The lithium pack of a school robot lies in an open hull, where loose screws and fingers can reach it. This part holds the pack down and guards it. Datum: the middle of the pack's top face; x to the robot's left, y rearward, z up; mm.
- Pack: 70 (x) x 35 (y) x 18, 85 g. Soft foam beneath presses it upward.
- Two standoffs with M3 threads, 5.5 across flats, at x = ±42, y = 0; their tops are level with the pack's.
- Hull floor at z = -20.
- Two leads leave the pack's right end at y = -13 and -9, z = -9, and must stay attached while the part goes on from above.
- Circuit boards' edges lie at y = -21.5 and 21.5; motors start at y = 29.6.
- The pack warms in use and must be able to cool.
- It must hold with the robot upside down.
- 300 a year.

Upside down, the pack weighs only 0.085 x 9.81 = 0.8 N besides the push of the foam, so plastic is ample. At 300 a year a mould isn't worth its price, and I print the part in PETG.

It is a hood with 0.5 mm of room round the pack and 1.6 mm walls. Outside it measures 39.2 mm across, which clears the circuit boards by 1.9 mm. The skirt is 19 mm deep and ends 1 mm above the floor, which keeps most loose screws out.

The 2 mm top rests on the pack and on both standoffs, with a 10 mm wide ear and a 3.4 mm hole at each. Heat must get out through it, but one 50 x 20 mm window would let a finger or a loose M3 screw straight through to the pack. The top therefore has ten slots, each 2.5 mm wide and 20 mm long, at 5 mm from middle to middle. They let heat out, but are 0.5 mm too narrow for a 3 mm screw, and far too narrow for a finger.

A notch at the right end, 9 mm wide and open at the bottom, lets the hood drop over the attached leads.

Printed top down, it needs no supports, and the ears bend along the layers instead of splitting them.

CAD program (build123d, mm):

```python
"""Battery cover. A hood that boxes the pack in on five sides. z = 0 lies on the pack and on both standoffs"""

from build123d import *

M3_CLEAR = 3.4
EDGE = 0.3  # chamfer on the edges of the top face and its slots
PACK_L = 70
PACK_W = 35
PACK_LEAD_Y = -11
COVER_POST_X = 42
COVER_T, COVER_WALL, COVER_PLAY, COVER_SKIRT = 2, 1.6, 0.5, 19
COVER_EAR_W = 10
COVER_SLOTS, COVER_SLOT_PITCH = 10, 5
COVER_SLOT_L, COVER_SLOT_W = 20, 2.5  # too narrow for a loose M3 screw
LEAD_NOTCH_W, LEAD_NOTCH_H = 9, 14

length, width = PACK_L + 2 * COVER_PLAY, PACK_W + 2 * COVER_PLAY
with BuildPart() as cover:
    with BuildSketch() as outline:
        RectangleRounded(length + 2 * COVER_WALL, width + 2 * COVER_WALL, COVER_PLAY + COVER_WALL)
    extrude(amount=-COVER_SKIRT)
    with BuildSketch():
        RectangleRounded(length, width, COVER_PLAY)
    extrude(amount=-COVER_SKIRT, mode=Mode.SUBTRACT)
    chamfer(cover.faces().sort_by(Axis.Z)[0].inner_wires()[0].edges(), 0.6)
    with BuildSketch():  # top, with an ear at each end and slots that let the pack cool
        add(outline.sketch)
        SlotCenterToCenter(2 * COVER_POST_X, COVER_EAR_W)
        with GridLocations(COVER_SLOT_PITCH, 0, COVER_SLOTS, 1):
            SlotOverall(COVER_SLOT_L, COVER_SLOT_W, rotation=90, mode=Mode.SUBTRACT)
    extrude(amount=COVER_T)
    chamfer(cover.faces().sort_by(Axis.Z)[-1].edges(), EDGE)
    with GridLocations(2 * COVER_POST_X, 0, 2, 1):
        Hole(M3_CLEAR / 2)
    with BuildSketch(Plane.YZ):  # notch for the leads
        with Locations((PACK_LEAD_Y, -COVER_SKIRT)):
            RectangleRounded(LEAD_NOTCH_W, 2 * LEAD_NOTCH_H, 2)
    extrude(amount=-COVER_POST_X, mode=Mode.SUBTRACT)

result = cover.part
```
